- Holds a plug-in power supply in its bay. It must engage by itself, release by a thumb push to the left of at most 20 N, and return.
- Datum, mm: x from the module's left side, y inwards from its front face (outside is negative), z up from the underside.
- Bay: wall at x 68. Slot from y -8.6 to -2.6, z 16.5 to 31.5.
- Fixing: two 2.5 rivets in the case's right wall, inner face x 67.2, at y 47 and 55, z 29.
- Way out: over the front plate's edge at z 36.8 and under the cover at z 38.5. The opening ends at x 53.4, which may serve as the stop.
- Mains inlet: rim to y -3, x 44.8 to 68, z 0.7 to 31.7. Body to y 16.5, top z 29.6. The rim may take thrust.
- A tab of the front plate and its screw collar take up x 65.4 to 67.2, y 0 to 11, z 29.7 to 36.8.
- A plastic thumb grip is moulded on, around x 54, y -16, z 33.
- 200,000 a year.

Only 1.7 is open between the front plate's edge and the cover, so the latch is a single 0.8 strip that is also its own spring. A leaf 13.9 high is riveted to the wall. From it an arm passes over the inlet at z 37.4 to 38.2, steps down in front and carries the grip's tongue and the catch.

The arm can move 2.9 before the opening stops it, a turn of about 4.9 degrees about the middle of the bending leaf. The leaf is set 1.5 degrees toward the wall so that it returns fully. With about 20 of leaf bending, full travel takes 13 N. The catch then moves 3.6 and clears its 2.4 projection.

Stress at the first rivet hole is about 690 MPa, too much for annealed strip. The latch is therefore stamped soft in stainless 420 and then hardened. A 2 radius relieves the corner where the stiff arm ends on the leaf.

The catch's face is square to the pull. Its foot bends back as a heel: the slanted edge rides the bay wall on entry, and the end stops 0.2 from the inlet's rim, which backs it under load. That contact is only about 0.5 mm², so a hard pull while latched will dent the rim.

CAD program (OpenSCAD, mm):

```openscad
// Latch, drawn as fitted, with its leaf flat on the wall. Make it with the leaf set 1.5 degrees toward the wall.

$fn = 96;
eps = 0.01;

WIDTH = 68;
T = 0.8;
EAR_Y = [3.6, 11];
INLET_Z = 16.2;
INLET_RIM = [23.2, 31, 3];
INLET_BODY = [19.2, 26.8, 16.5];
LATCH_X = [56.3, 67.1];
LATCH_TOP = 38.2;
STEP_Y = -2.2;
TONGUE_Z = 32.9;
LATCH_R = 1.5 * T;
LATCH_BEND = T + LATCH_R;
CATCH_X = [66.7, 70.4];
CATCH_Y = -8.4;
CATCH_Z = 17.4;
CATCH_TAPER = 0.8;
GUSSET = 3.2;
HEEL_WIDTH = 1.1;
HEEL_GAP = 0.2;
LEAF_Y = [EAR_Y[1] + 1, 60];
LEAF_Z = [21.8, 35.7];
ARM_END = 24;
LEAF_RELIEF = [12, 2.5]; // a round relief where the stiff arm ends on the leaf
LEAF_RELIEF_R = 2;
RIVETS = [for (y = [47, 55]) [WIDTH, y, 29]];
RIVET_HOLE = 2.6;
GRIP_X = 59.8;
GRIP_Y = -8;

X = [1, 0, 0];
Y = [0, 1, 0];
Z = [0, 0, 1];

left = LATCH_X[0];
right = LATCH_X[1];
wall = WIDTH - T;
low = TONGUE_Z - T / 2;
high = TONGUE_Z + T / 2;
step_foot = STEP_Y + T - LATCH_BEND;
clear = INLET_Z + INLET_BODY[1] / 2 + 1;
inner = CATCH_X[0];
tip = CATCH_X[1];
relief_length = LEAF_RELIEF[0];
relief_depth = LEAF_RELIEF[1];
knee = CATCH_Y + LATCH_BEND;
neck = high - LATCH_BEND;
heel = -INLET_RIM[2] - HEEL_GAP;

function xy(c) = [c[0], c[1]];
function unit(v) = v / norm(v);

// The points of an arc that rounds corner p between its neighbours a and b.
function corner_arc(a, p, b, r) =
    let (
        u = unit(a - p),
        v = unit(b - p),
        half = acos(u * v) / 2,
        centre = p + unit(u + v) * r / sin(half),
        from = p + u * r / tan(half) - centre,
        start = atan2(from[1], from[0]),
        sweep = (180 - 2 * half) * sign(cross(p - a, b - p)),
        n = max(2, ceil($fn * abs(sweep) / 360))
    )
    [for (i = [0 : n]) centre + r * [cos(start + sweep * i / n), sin(start + sweep * i / n)]];

// A face through corners [u, v] or [u, v, radius].
module outline(corners) {
    n = len(corners);
    polygon([
        for (i = [0 : n - 1])
            let (c = corners[i])
            each len(c) == 3
                ? corner_arc(xy(corners[(i + n - 1) % n]), xy(c), xy(corners[(i + 1) % n]), c[2])
                : [c]
    ]);
}

// A square bend in sheet. Its legs leave the outer corner; it runs along leg x other_leg.
// Each leg runs on by eps into the sheet that it joins.
module bend(corner, leg, other_leg, length, radius = LATCH_R, t = T) {
    c = radius + t;
    run = cross(leg, other_leg);
    step = 360 / $fn;
    multmatrix([
        [leg[0], other_leg[0], run[0], corner[0]],
        [leg[1], other_leg[1], run[1], corner[1]],
        [leg[2], other_leg[2], run[2], corner[2]],
        [0, 0, 0, 1]
    ])
        linear_extrude(length)
            polygon([
                [c + eps, 0],
                for (a = [270 : -step : 180]) [c + c * cos(a), c + c * sin(a)],
                [0, c + eps],
                [t, c + eps],
                for (a = [180 : step : 270]) [c + radius * cos(a), c + radius * sin(a)],
                [c + eps, t]
            ]);
}

module leaf() {
    translate([wall - T, 0, 0])
        rotate([90, 0, 90])
            linear_extrude(T)
                difference() {
                    outline([
                        [LEAF_Y[0], clear, 1],
                        [INLET_BODY[2] + 2, clear, 2],
                        [INLET_BODY[2] + 7, LEAF_Z[0], 2],
                        [LEAF_Y[1], LEAF_Z[0], 1.5],
                        [LEAF_Y[1], LEAF_Z[1], 1.5],
                        [ARM_END + relief_length, LEAF_Z[1], 5],
                        [ARM_END, LEAF_Z[1] - relief_depth, LEAF_RELIEF_R],
                        [ARM_END, LATCH_TOP - LATCH_BEND],
                        [LEAF_Y[0], LATCH_TOP - LATCH_BEND]
                    ]);
                    for (p = RIVETS)
                        translate([p[1], p[2]])
                            circle(d = RIVET_HOLE);
                }
}

module arm() {
    translate([0, 0, LATCH_TOP - T])
        linear_extrude(T)
            outline([
                [left, STEP_Y + LATCH_BEND],
                [right, STEP_Y + LATCH_BEND],
                [wall - LATCH_BEND, 3, 2],
                [wall - LATCH_BEND, ARM_END],
                [left + 4, ARM_END, 2],
                [left, EAR_Y[1], 2]
            ]);
}

module step() {
    translate([left, STEP_Y, low + LATCH_BEND])
        cube([right - left, T, LATCH_TOP - low - 2 * LATCH_BEND]);
}

// tongue; the grip is keyed through its holes
module tongue() {
    translate([0, 0, low])
        linear_extrude(T)
            difference() {
                outline([
                    [left, step_foot],
                    [left, GRIP_Y + 3, 1],
                    [GRIP_X - 6.5, GRIP_Y + 1, 1],
                    [GRIP_X - 6.5, GRIP_Y - 4, 1],
                    [GRIP_X - 9.5, GRIP_Y - 7, 1],
                    [GRIP_X - 9.5, GRIP_Y - 12, 1],
                    [GRIP_X - 7.5, GRIP_Y - 14.5, 1],
                    [GRIP_X - 1.5, GRIP_Y - 14.5, 1],
                    [GRIP_X - 1.5, GRIP_Y + 0.5, 0.4],
                    [GRIP_X + 1, GRIP_Y + 0.5],
                    [GRIP_X + 2, knee, 1],
                    [WIDTH, knee],
                    [WIDTH, step_foot - 1, 0.5],
                    [right, step_foot]
                ]);
                for (p = [[GRIP_X - 4.5, GRIP_Y - 6.5], [GRIP_X - 5.5, GRIP_Y - 11]])
                    translate(p)
                        circle(1.25);
            }
}

// the catch stands square to the pull; its edge leans in by more than the latch twists when the bay wall presses the heel
module catch() {
    translate([0, CATCH_Y + T, 0])
        rotate([90, 0, 0])
            linear_extrude(T)
                outline([
                    [inner, CATCH_Z + LATCH_BEND],
                    [tip, CATCH_Z + LATCH_BEND],
                    [tip - CATCH_TAPER, neck - 0.5, 1.1],
                    [WIDTH, neck - 0.5, 0.45],
                    [WIDTH, neck],
                    [inner - GUSSET, neck],
                    [inner, neck - GUSSET, 3]
                ]);
}

// the heel's slanted edge is the catch's lead-in
module lead_in() {
    translate([0, 0, CATCH_Z])
        linear_extrude(T)
            outline([
                [inner, knee],
                [tip, knee],
                [inner + HEEL_WIDTH, heel, 0.4],
                [inner, heel, 0.3]
            ]);
}

union() {
    leaf();
    bend([wall, LEAF_Y[0], LATCH_TOP], -Z, -X, ARM_END - LEAF_Y[0]);
    arm();
    bend([left, STEP_Y, LATCH_TOP], -Z, Y, right - left);
    step();
    bend([left, STEP_Y + T, low], Z, -Y, right - left);
    tongue();
    bend([inner - GUSSET, CATCH_Y, high], -Z, Y, WIDTH - inner + GUSSET);
    catch();
    bend([inner, CATCH_Y, CATCH_Z], Y, Z, tip - inner);
    lead_in();
}
```
